A motor controller board stands 7 mm above an aluminium plate that serves as its heat sink. Its power transistors sit in one row. We need a part that leads their heat down to the plate; allow 5 W from each of the two groups.

Datum: the middle of the row, on the plate. The groups are centred 32 mm to each side, and each is covered by a soft thermal pad 12 x 44 mm, 2.5 thick when free and best squeezed to 2. Posts 4.2 across hold the board at the datum and at 58 to each side. The plate has two 3.4 holes, 40 to each side, for M3 x 8 screws from below; the plate is 3 thick.

The part must not touch the board. 500 a year.

The height follows from the gap: 7 less the squeezed pad's 2 leaves 5 mm. Flat bar of 12 x 5 in 6061-T6 comes in that size, so it is only sawn to length, drilled and tapped.

At 110 long the bar lies under both pads and ends 0.9 mm short of the outer posts. A 5 mm hole in the middle lets the centre post through.

The metal hardly resists the heat: 5 W through 5 mm of aluminium over 12 x 44 mm loses about 0.3 K. The pads lose far more, so a thicker bar with thinner pads would cool better, but would leave less give for uneven parts.

Two M3 threads, 80 apart, draw the bar flat onto the plate. The screws fill its 5 mm and end flush, below the pads.

The model, in FreeCAD:

```python
"""Heat bar."""

import FreeCAD as App
import Part
from FreeCAD import Vector

HEAT_BAR_W, HEAT_BAR_L, HEAT_BAR_T, HEAT_BAR_PITCH, HEAT_BAR_HOLE_D = 12, 110, 5, 80, 5

bar = Part.makeBox(HEAT_BAR_W, HEAT_BAR_L, HEAT_BAR_T, Vector(-HEAT_BAR_W / 2, -HEAT_BAR_L / 2, 0))
for y in (-HEAT_BAR_PITCH / 2, HEAT_BAR_PITCH / 2):
    bar = bar.cut(Part.makeCylinder(3 / 2, HEAT_BAR_T, Vector(0, y, 0)))  # M3
bar = bar.cut(Part.makeCylinder(HEAT_BAR_HOLE_D / 2, HEAT_BAR_T))  # for the middle standoff

result = bar
Part.show(result)
```
